- Cross rail of the small frame that holds and guards an electronics box at the rear of a site robot.
- Datum: the middle of the rail's underside, on the deck.
- Deck: M6 screws come up from below at 95 mm to each side.
- Box: stands on the deck against the rail's front face, held by M6 screws 50 mm to each side and 15 mm up. It weighs about 3 kg.
- Posts: two, 30 mm square, stand on top with outer faces 180 mm from the middle. Each has a corner bracket on its inner side, with an M6 screw 129 mm from the middle.
- Fitters may shift the box or add a bracket later.
- Outdoors. 20 a year.

M6 fixings are needed on three faces: underside, front and top. A 30 x 30 mm slotted profile in 6063-T6 takes all of them with nuts that slide in from the end. Nothing has to be tapped, and a bracket can be added or moved later.

The slots open 8 mm wide between lips 2.2 mm thick. The front slot's centre is 15 mm up, exactly where the box's screws arrive. The 30 mm width also matches the posts, so faces line up and plain corner brackets fit.

It is sawn to 360 mm, which brings its ends flush with the posts' outer faces. Buying stock and sawing it is the obvious route for 20 pieces a year.

One 6.6 mm hole goes vertically through the core at mid-length.

CAD program (CadQuery, mm):

```python
"""Rail. z runs along it from its left end, x points up and -y to the box. The origin is the middle of the section at that end, so the brief's datum lies at (-15, 0, 180)."""

import cadquery as cq

FRAME_HALF = 180
PROFILE_SLOT = [(15, -4), (12.8, -4), (12.8, -8.2), (10.2, -8.2), (6, -4), (6, 4), (10.2, 8.2), (12.8, 8.2), (12.8, 4), (15, 4)]
PROFILE_BORE = 6.8


def make_profile(length):
    profile = cq.Workplane("XY").rect(30, 30).extrude(length).edges("|Z").fillet(1.5)
    slot = cq.Workplane("XY").polyline(PROFILE_SLOT).close().extrude(length)
    for k in range(4):
        profile = profile.cut(slot.rotate((0, 0, 0), (0, 0, 1), 90 * k))
    return (
        profile.faces(">Z").workplane(origin=(0, 0, length)).hole(PROFILE_BORE)
        .faces(">Z").workplane(origin=(0, 0, length)).rarray(23.2, 23.2, 2, 2).hole(3.2)
    )


rail_hole = cq.Workplane("YZ", origin=(6, 0, FRAME_HALF)).circle(6.6 / 2).extrude(-12.5)

result = make_profile(2 * FRAME_HALF).cut(rail_hole)
```
